When a side of a hospital child cot is lowered, it slides down two vertical rods and comes to rest above two horizontal stubs. A soft piece is needed on each rod to take the landing.

Datum: the crown of the stub, on the rod's axis.

- Rod: chromed, 12 mm in diameter.
- Stub: round, 20 mm in diameter, level, its axis crossing the rod's. The rod enters it through a 12.3 mm hole in the crown.
- What lands: a flat plastic flange, 22 mm in diameter, round the rod.
- Room: no more than 12 mm between crown and flange, or the lowered side stands too high. The post's face is 21 mm from the rod's axis.
- Load: a 5.4 kg side, dropped 470 mm if the carer lets go.

It must stay put when the side is lifted, without fasteners, and bear wiping with disinfectant. 2400 a year.

A dropped side brings 5.4 x 9.81 x 0.47 = 25 J. Even if the full 12 mm could be crushed, the mean force would be 25 / 0.012 = 2.1 kN, so no ring that fits will brake the fall. I settle for spreading and softening the blow, and keep the ring 5 mm thick so that the side comes down low. How it lasts has to be tested.

It is EPDM rubber of 70 Shore A, 24 mm across, so the whole 22 mm flange lands on it. The bore is 11.6 mm, 0.4 mm under the rod, and grips it when the side goes up.

Natural rubber would miss one need: disinfectants with chlorine or peroxide harden and crack it, the sooner as the rod keeps it stretched. EPDM bears them at wiping strength.

On a round stub a flat ring would rest on a line. The underside is therefore hollowed to the stub's 10 mm radius and reaches 5 mm down either side, which gives it a full seat and stops it turning.

The shape has no undercut along the rod, so a plain compression mould makes it.

The model, in FreeCAD:

```python
"""Buffer. Grips the rod and sits astride the lower stub, whose crown is at z = 0."""

import FreeCAD as App
import Part
from FreeCAD import Vector

STUB_D = 20
BUFFER_D, BUFFER_BORE, BUFFER_T, BUFFER_SADDLE = 24, 11.6, 5, 5  # EPDM, 70 Shore A

stub = Part.makeCylinder(
    STUB_D / 2, 2 * BUFFER_D, Vector(0, -BUFFER_D, -STUB_D / 2), Vector(0, 1, 0)
)

height = BUFFER_SADDLE + BUFFER_T
base = Vector(0, 0, -BUFFER_SADDLE)
body = Part.makeCylinder(BUFFER_D / 2, height, base)
bore = Part.makeCylinder(BUFFER_BORE / 2, height, base)

result = body.cut(bore).cut(stub).removeSplitter()
Part.show(result)
```
